A patient's relative shuts off one finger of an air-driven glove by turning this part a quarter turn. It should show at a glance whether the air is on.

Datum: where the hose axis x crosses the turning axis z. The polypropylene body has a bore of 7.0 mm at the datum that narrows to 6.85 at its lower face, z = -7. Its air ports are 2.8 mm. On top, from z = 4.6 to 7.1, two opposite teeth reach out to 11.2 mm diameter; their faces lie 1 mm off the x and y axes. A silicone sleeve, 6 mm long and 7.5 mm outside, seals the bore. It has cross ports, and its own bore is 5.2 mm with flats 4.4 mm apart, square to x.

Fingers may force it with 0.6 N m. Stay within a 30 mm circle, since other cocks stand close. 150,000 a year, fitted without tools.

One moulding does everything here: handle, stop, valve core and catch. Acetal suits it, being slippery, stiff and springy enough to snap.

The wings are 27 mm long and lie along the air passage, so in line means open. Right under the hub sits a bar 2 mm wide and 10.3 mm long that turns between the body's teeth. It takes the 0.6 N m before it reaches the slim waist: about 70 N on each tooth, or 18 MPa.

The waist copies the sleeve's bore, 5.2 mm with flats 4.4 mm apart, so the sleeve must turn with it. A 2.6 mm cross hole passes the air.

Below, two prongs 0.9 mm thick spring out to 7.7 mm under the body. Going in they bend by about 0.4 mm, a strain near 5%, which acetal stands once. The hub is hollow so that its walls cool evenly. The mould parts under the wings, and two jaws form everything below.

The part in FreeCAD (millimetres):

```python
"""Cock plug."""

import math

import FreeCAD as App
import Part
from FreeCAD import Vector

COCK_D = 10.4
COCK_TOP = 4.6
COCK_BOTTOM = -7
STEM_D = 6.7
WAIST_D = 5.2
WAIST_FLATS = 4.4
WAIST_L = 6.4
STEM_BORE = 2.6
PRONG_W, PRONG_T, PRONG_ROOT, PRONG_END, PRONG_D = 2.4, 0.9, -4, -8.6, 7.7
HANDLE_L, HANDLE_W, HANDLE_H, HUB_D, HUB_Z, HUB_HOLLOW, TAB_W = 27, 3.8, 4.5, 10.6, 7.5, 6, 2


def rod(d, x0, x1):
    """A cylinder along x."""
    return Part.makeCylinder(d / 2, x1 - x0, Vector(x0, 0, 0), Vector(1, 0, 0))


def block(length, width, z0, z1):
    """A box centred on the z axis."""
    return Part.makeBox(length, width, z1 - z0, Vector(-length / 2, -width / 2, z0))


def turned(*points):
    """A closed (x, z) profile revolved about z."""
    wire = Part.makePolygon([Vector(x, 0, z) for x, z in points + points[:1]])
    return Part.Face(wire).revolve(Vector(0, 0, 0), Vector(0, 0, 1), 360)


def waist(length):
    """The plug's waist; its flats key the seal."""
    core = Part.makeCylinder(WAIST_D / 2, length, Vector(0, 0, -length / 2))
    return core.common(block(WAIST_FLATS, WAIST_D + 1, -length / 2, length / 2))


def prongs():
    """They spring out under the body."""
    r, catch_z = STEM_D / 2, COCK_BOTTOM - 0.25
    # the stem below the waist is turned in one with the prongs
    body = turned((0, PRONG_END), (r - 0.1, PRONG_END), (PRONG_D / 2, catch_z - 0.4), (PRONG_D / 2, catch_z),
                  (r, catch_z), (r, -WAIST_L / 2), (0, -WAIST_L / 2))
    pair = block(PRONG_W, COCK_D, PRONG_END, PRONG_ROOT).cut(
        block(COCK_D, STEM_D - 2 * PRONG_T, PRONG_END, PRONG_ROOT))
    return body.cut(block(COCK_D, COCK_D, PRONG_END, PRONG_ROOT).cut(pair))


def wings(z, inset):
    """The handle's outline at height z, drawn in by inset."""
    end_x = (HANDLE_L - HANDLE_W) / 2
    w, hub, f = HANDLE_W / 2 - inset, HUB_D / 2 - inset, 3 + inset
    # centre of the fillet between hub and wing
    cy = HANDLE_W / 2 + 3
    cx = math.sqrt((HUB_D / 2 + 3) ** 2 - cy ** 2)
    a = math.atan2(cy, cx)
    b = (a + 2.5 * math.pi) / 2
    hx, hy = hub * math.cos(a), hub * math.sin(a)
    mx, my = cx + f * math.cos(b), cy + f * math.sin(b)

    edges = []
    for s in (1, -1):
        def p(x, y):
            return Vector(s * x, s * y, z)

        edges += [
            Part.Arc(p(end_x, -w), p(end_x + w, 0), p(end_x, w)).toShape(),
            Part.LineSegment(p(end_x, w), p(cx, w)).toShape(),
            Part.Arc(p(cx, w), p(mx, my), p(hx, hy)).toShape(),
            Part.Arc(p(hx, hy), p(0, hub), p(-hx, hy)).toShape(),
            Part.Arc(p(-hx, hy), p(-mx, my), p(-cx, w)).toShape(),
            Part.LineSegment(p(-cx, w), p(-end_x, w)).toShape(),
        ]
    return Part.Wire(edges)


top, r = HUB_Z + HANDLE_H, STEM_D / 2

# handle, with 2 degrees of draft
inset = HANDLE_H * math.tan(math.radians(2))
handle = Part.makeLoft([wings(HUB_Z, 0), wings(top, inset)], True, True)
handle = handle.makeFillet(0.6, [e for e in handle.Edges if e.CenterOfMass.z > top - 0.01])

stem = Part.makeCylinder(r, HUB_Z - WAIST_L / 2, Vector(0, 0, WAIST_L / 2))
tabs = block(HUB_D - 0.3, TAB_W, COCK_TOP + 0.25, HUB_Z)  # stop tabs
plug = handle.multiFuse([stem, waist(WAIST_L), tabs, prongs()]).removeSplitter()

plug = plug.cut(rod(STEM_BORE, -COCK_D, COCK_D))
hollow = turned((0, COCK_TOP), (r - 1.5, COCK_TOP), (r - 1.3, HUB_Z), (HUB_HOLLOW / 2 - 0.2, HUB_Z + 1.5),
                (HUB_HOLLOW / 2, top), (0, top))
plug = plug.cut(hollow)

result = plug
Part.show(result)
```
